Between a robot's elbow joint and its forearm tube, the load has to turn through a right angle. The datum is where the elbow's axis crosses the forearm's centreline.

Requirements:
- On the elbow's axis, take a flange with a 110.92 mm spigot, whose face seats 43 mm from the datum. Ten M4 screws on a 100 mm circle, at 30° pitch with two opposite places empty, reach 8.2 mm past that face.
- Offer a flat 116 mm rim at 51 mm, on which a plastic ring slides.
- Leave way for the head of an M3 locating screw, 5.5 mm across, at 47 mm on the forearm side.
- On the centreline, take a tube of 75 mm outside diameter, bored to 71.6 mm for 25 mm, which starts at 68 mm and is bonded. Its end notch, 4.05 mm wide and 8 mm deep, faces away from the elbow.
- Pass a four-core harness round the corner without sharp edges.
- Carry 207 N m about the elbow's axis.
- 600 a year, indoors, visible.

A hollow that curves and narrows can't be bored, and 600 a year is modest for permanent tooling. So the bend is sand cast in A356 round one core, heat treated, and milled only at its two ends.

Round sections blend the 116 mm rim into the 75 mm tube. The wall is about 5 mm round the outside of the bend, and thickens towards the elbow to hold the ten M4 threads, 9.3 mm deep. The smooth inside also guides the wires. At the forearm end, the milled face alone would leave the 62 mm hollow a sharp edge, on which the harness could chafe, so that edge is rounded by 1 mm.

At the elbow end, a 111 mm bore 8 mm deep centres the flange, and a 5.6 mm side hole takes the locating screw's head. At the other end stands a sleeve of 71.5 mm, 24 mm long, with a 62 mm hollow. Bending gives it about 13 MPa, and the bond sees 207,000 / (π × 35.75² × 24) = 2.1 MPa.

A hole for a pressed 4 mm dowel, 5.5 mm from the shoulder, sets the tube's angle. It lies on the side where this bending stress is least.

CAD program (build123d, mm):

```python
"""Forearm bend."""

import math
from functools import cache
from build123d import *

ELBOW_OFFSET = 121.5
BOND = 0.1  # taken off a bonded sleeve
PIN, PIN_LENGTH, PIN_PRESS = 4, 6, 0.02  # dowels that clock the links
PITCH = {2: 0.4, 2.5: 0.45, 3: 0.5, 4: 0.7, 6: 1}
HEAD = {2.5: 4.5, 3: 5.5, 4: 7}
COUPLING_ANGLES = [a for a in range(30, 360, 30) if a != 180]  # from the locating screw


def spread(count, start=0):
    return [start + 360 * k / count for k in range(count)]


class Module:
    """Sizes of a joint module. Z runs along the barrel to the cap, X along the branch; the origin is where they cross."""

    def __init__(self, d, offset, branch, seat, spigot, coupling_circle, screw, thread, locator, **others):  # the others don't shape the bend
        self.d, self.branch, self.seat, self.spigot = d, branch, seat, spigot
        self.coupling_circle, self.screw, self.thread, self.locator = coupling_circle, screw, thread, locator
        self.face = seat - offset
        self.mate_rim = branch - offset
        self.locator_z = self.face + (branch - seat) / 2


LARGE = Module(
    name="Large", offset=140.5, d=116, barrel=118, blend=5, nose=-61.5, branch=70, rim=48, bead=0.8, top=82, rebate=115, cap_wall=3,
    swooshes=[[(-62, -60), (-35, -52), (-8, -41), (12, -38), (32, -45), (48, -58), (56, -67)],
              [(-62, -60), (-51, -52), (-32, -41), (-11, -38), (14, -45), (38, -58), (52, -67)]],
    post_circle=98, post_angles=spread(4, 45),
    # keyhole coupling
    seat=62, flange=9, spigot=111, spigot_play=0.08, coupling_circle=100, screw=4, coupling_screw=18, thread=9.3, twist=10, spanner_gap=5, locator=3,
    hexagon=2.8, washer=0.8, band_seat=114.2, band_bore=113, band_lip=(1, 0.5), channel=24, channel_floor=46, wire_x=49.5, pocket_depth=22,
    # size 25 hat-type strain wave gear
    gear=25, ratio=121, gear_d=110, gear_front=-58, gear_length=22, gear_circle=102, gear_angles=spread(12, 15), gear_screw=35,
    spline_d=85, spline_length=12, spline_circle=77, spline_angles=spread(16, 11.25), spline_screw=25, spline_spigot=67, roller_circle=90,
    cam_d=61, cam_width=10, cam_bore=29, cam_circle=37, cam_angles=spread(6), cam_screw=16, mouth=112, front_shoulder=-32, o_ring=90,
    # motor, shaft, brake and encoders
    stator_d=85, air_gap_d=53, core_front=-18, core_length=26, winding=7, rear_bore=82, chamber=108, rear_shoulder=23, rear_plate=5,
    plate_angles=spread(4, 25), front_bearing=(35, 47, 7), rear_bearing=(30, 42, 7), seal=(38, 48), shaft_head=44, shaft_bore=24, flats=27.5,
    brake_d=72, brake_length=19, brake_circle=65, brake_screw=35, output_ring=40, motor_ring=52, tail_bearing=(20, 27, 4),
    tube=(21, 18.1), tube_stock=21.3, tube_seal=4, disc_d=42, disc_circle=33, disc_screw=3,
    # drive board and wires
    standoff=35, board_d=107, board_hole=16, notch_x=43, port_angle=90, port_x=-38, branch_port_x=30, power_wire=2.6, phase_wire=2.2,
    lead_r=45, motor_r=43.3, motor_exit=270, motor_angle=180, motor_pitch=5, brake_exit=290, brake_angle=205, encoder_angle=152, release_angle=332,
    rated=140, peak=207, speed=150,
)
SMALL = Module(
    name="Small", offset=102.5, d=75, barrel=76.4, blend=6, nose=-46.5, branch=47.5, rim=33, bead=1.8, top=61, rebate=74.6, cap_wall=2.5,
    swooshes=2 * [[(-41, -44), (-20, -36.5), (0, -29), (10, -27.5), (22, -32), (32, -41), (38, -50)]],
    post_circle=61, post_angles=spread(3, 60),
    # keyhole coupling
    seat=41.5, flange=7, spigot=71, spigot_play=0.05, coupling_circle=62, screw=3, coupling_screw=14, thread=7.3, twist=11, spanner_gap=4, locator=2.5,
    hexagon=2, washer=0.5, band_seat=73.9, band_bore=72.9, band_lip=(0.7, 0.4), channel=16, channel_floor=28.5, wire_x=31.5, pocket_depth=13,
    # size 14 hat-type strain wave gear
    gear=14, ratio=101, gear_d=70, gear_front=-45, gear_length=16.5, gear_circle=64, gear_angles=spread(8, 22.5), gear_screw=30,
    spline_d=50, spline_length=7, spline_circle=44, spline_angles=[a for a in spread(12) if a % 90], spline_screw=20, spline_spigot=39, roller_circle=54,
    cam_d=34, cam_width=6, cam_bore=14, cam_circle=19.5, cam_angles=spread(4), cam_screw=12, mouth=71, front_shoulder=-24, o_ring=54,
    # motor, shaft, brake and encoders
    stator_d=50, air_gap_d=30, core_front=-15, core_length=14, winding=4, rear_bore=48, chamber=68, rear_shoulder=9, rear_plate=4,
    plate_angles=spread(3, 30), front_bearing=(20, 32, 7), rear_bearing=(17, 26, 5), seal=(22, 28), shaft_head=25, shaft_bore=12, flats=15,
    brake_d=42, brake_length=14, brake_circle=35, brake_screw=30, output_ring=23, motor_ring=29, tail_bearing=(9, 14, 4.5),
    tube=(10, 7.5), tube_stock=10.5, tube_seal=3, disc_d=26, disc_circle=19.5, disc_screw=2,
    # drive board and wires
    standoff=30, board_d=68.5, board_hole=10, notch_x=27, port_angle=0, port_x=-18.5, branch_port_x=16, power_wire=1.7, phase_wire=1.3,
    lead_r=28, motor_r=28, motor_exit=322, motor_angle=240, motor_pitch=3, brake_exit=125, brake_angle=205, encoder_angle=152, release_angle=35,
    rated=14, peak=34, speed=180,
)
SKIM = 0.6  # bored out of a drawn tube's ends
PIN_SETBACK = 5.5  # from a sleeve's shoulder
FOREARM_WALL, FOREARM_START, FOREARM_SLEEVE = 2, 68, 24
FOREARM_BORE = SMALL.d - 2 * FOREARM_WALL + SKIM
BEND_SEAT, BEND_RIM = ELBOW_OFFSET + LARGE.face, ELBOW_OFFSET + LARGE.mate_rim
BEND_SKIN = [(-58, 46, 58, 46), (-54, 28, 58, 44), (-41, 6, 58.5, 42), (-16, -16, 60, 39.5), (19, -32, 63, 38), (46, -37, 66, 37.5), (68, -37.5, 68, 37.5)]
BEND_ROOM = [(-44, 70, 44, 70), (-44, 56, 44, 56), (-44, 42, 44, 44), (-43, 26, 45, 37), (-35, 8, 48, 34), (-13, -12, 53, 32.5),
             (20, -27, 59, 31.5), (47, -31, 66, 31), (70, -31, 76, 31), (91, -31, 92, 31), (112, -31, 112, 31)]


def polar(r, angle):
    return r * math.cos(math.radians(angle)), r * math.sin(math.radians(angle))


def circle_of(d, angles, z=0, down=False):
    """Places on a pitch circle at height z, facing up or down."""
    return [Location((*polar(d / 2, a), z), (180 * down, 0, 0)) for a in angles]


def steps(*rows):
    """Outline (r, z) through rows of (diameter, z) or (diameter, z, chamfer)."""
    corners = [Vector(row[0] / 2, row[1]) for row in rows]
    points = []
    for k, (row, corner) in enumerate(zip(rows, corners)):
        neighbours = corners[k - 1], corners[(k + 1) % len(rows)]
        points += [corner + (n - corner).normalized() * row[2] for n in neighbours] if len(row) > 2 else [corner]
    return [(p.X, p.Y) for p in points]


def section(outline):
    """Half section to revolve about Z."""
    with BuildSketch(Plane.XZ) as sketch:
        with BuildLine():
            Polyline(*outline, close=True)
        make_face()
    return sketch.sketch


def pilot_depth(d, thread):
    return thread + 1.6 * PITCH[d]


@cache
def tapped_hole(d, thread):
    """A blind thread going down from the origin, with the tap drill's run-out and point."""
    core, depth = d - PITCH[d], pilot_depth(d, thread)
    with BuildPart() as hole:
        revolve(section(steps((0, 0), (d, 0), (d, -thread), (core, -thread), (core, -depth), (0, -depth - 0.18 * core))), Axis.Z)
    return hole.part


def branch_plane(x):
    """Across the forearm's centreline; its X points to the elbow."""
    return Plane((x, 0, 0), x_dir=(0, 0, 1), z_dir=(1, 0, 0))


def spigot_bore(m):
    """The bore that takes an output flange or an arm's flange, going down from the origin."""
    with BuildPart() as bore:
        revolve(section(steps((0, 0), (m.spigot + 0.6, 0), (m.spigot, -0.3), (m.spigot, m.seat - m.branch), (0, m.seat - m.branch))), Axis.Z)
    return bore.part


def pin_place(d, shoulder):
    """The inner end of the dowel that stands out of a sleeve into the notch of a tube of diameter d."""
    return Location(Plane((d / 2 - 0.2 - PIN_LENGTH, 0, shoulder + PIN_SETBACK), z_dir=(1, 0, 0)))


def pin_hole():
    with BuildPart() as hole, Locations((0, 0, PIN_LENGTH / 2)):
        Cylinder((PIN - PIN_PRESS) / 2, PIN_LENGTH + 3)
    return hole.part


def half_section(x0, z0, x1, z1):
    outer, inner = Vector(x0, 0, z0), Vector(x1, 0, z1)
    side = (outer + inner + Vector(0, (inner - outer).length, 0)) / 2
    return Face(Wire([Edge.make_three_point_arc(outer, side, inner), Edge.make_line(inner, outer)]))


@cache
def bend_skin(stock=0):
    """The reducing bend; Z runs to the elbow, X along the forearm."""
    with BuildPart() as skin:
        loft([half_section(*row) for row in BEND_SKIN])
        mirror(about=Plane.XZ)
        with BuildSketch(Plane.XY.offset(BEND_SKIN[0][1])):
            Circle(LARGE.d / 2)
        extrude(amount=BEND_RIM + stock - BEND_SKIN[0][1])
        with BuildSketch(branch_plane(FOREARM_START)):
            Circle((FOREARM_BORE - BOND + stock) / 2)
        extrude(amount=FOREARM_SLEEVE + stock)
    return skin.part


@cache
def bend_room():
    with BuildPart() as room:
        loft([half_section(*row) for row in BEND_ROOM])
        mirror(about=Plane.XZ)
    return room.part


BEND_TUBE = Location(branch_plane(0)) * Rot(0, 0, 180)  # the tube on the bend, its notches away from the elbow

m = LARGE
with BuildPart() as bend:
    add(bend_skin())
    chamfer(bend.faces().sort_by(Axis.X)[-1].edges(), 0.8)
    add(bend_room(), mode=Mode.SUBTRACT)
    fillet(bend.faces().sort_by(Axis.X)[-1].inner_wires()[0].edges(), 1)  # keeps the harness from chafing
    with Locations((0, 0, BEND_RIM)):
        add(spigot_bore(m), mode=Mode.SUBTRACT)
    with Locations(*circle_of(m.coupling_circle, COUPLING_ANGLES, BEND_SEAT)):
        add(tapped_hole(m.screw, m.thread), mode=Mode.SUBTRACT)
    with Locations((m.d / 2, 0, ELBOW_OFFSET + m.locator_z)):
        Cylinder(HEAD[m.locator] / 2 + 0.05, 7, rotation=(0, 90, 0), mode=Mode.SUBTRACT)
    with Locations(BEND_TUBE * pin_place(SMALL.d, FOREARM_START)):
        add(pin_hole(), mode=Mode.SUBTRACT)

result = bend.part
```
